Between two neighbouring wheel arches on a carrier's flank lies a flat ASA panel. Its lower edge, and the arches' feet beside it, end 860 mm above the road. This trim piece joins the feet and covers that edge.

- Measured from the point midway between the axles, the arches' outer edges are arcs of 525 mm radius, centred 660 mm to either side and 587 mm above the road.
- The arches stand 30 mm proud of the panel, and their sides lean back by 8°.
- The trim must stay below the arches' crowns.
- It meets spray, stones and sun, and carries no load.
- 200 a year, with no budget for a forming tool.

Without a forming tool, the piece has to come from flat sheet. It is milled from 15 mm ASA, since a laser would melt and char so thick a sheet and draw hydrogen cyanide from it, and is bonded by its whole back to the panel. Being the same plastic, the two grow at the same rate, which spares the bond.

At 15 mm it stands half as proud as the arches, so it reads as a step between them and stays below their crowns. It is 45 mm high and starts level with the feet at 860 mm.

Its ends are arcs of 525.5 mm radius, which leaves 0.5 mm to the arches at the panel. Since the arches lean back, the gap opens to about 2.6 mm at the outer face. The arcs make the piece 422 mm long at its lower edge and 483 mm at its upper one. Both ends are alike, so one shape serves either side of the vehicle.

The model, in CadQuery:

```python
"""Arch link."""

import cadquery as cq

AXLES = (1700, 3250, 10450, 12050, 13650)
ARCH_OUT = (665, 1112, 525)
ARCH_SHORT = 860
ARCH_LINK = (45, 15)

lap = -0.5
half, top, radius = (size - lap for size in ARCH_OUT)
reach = 470
height, thickness = ARCH_LINK

# The rounded shoulders of the two arches, seen from the middle between their axles
shoulder = (AXLES[3] - AXLES[2]) / 2 - half + radius
side_view = cq.Workplane("YZ").workplane(offset=-thickness / 2)

arches = (
    side_view
    .pushPoints([(-shoulder, top - radius), (shoulder, top - radius)])
    .circle(radius)
    .extrude(thickness)
)

result = (
    side_view
    .center(0, ARCH_SHORT + height / 2)
    .rect(2 * reach, height)
    .extrude(thickness)
    .cut(arches)
)
```
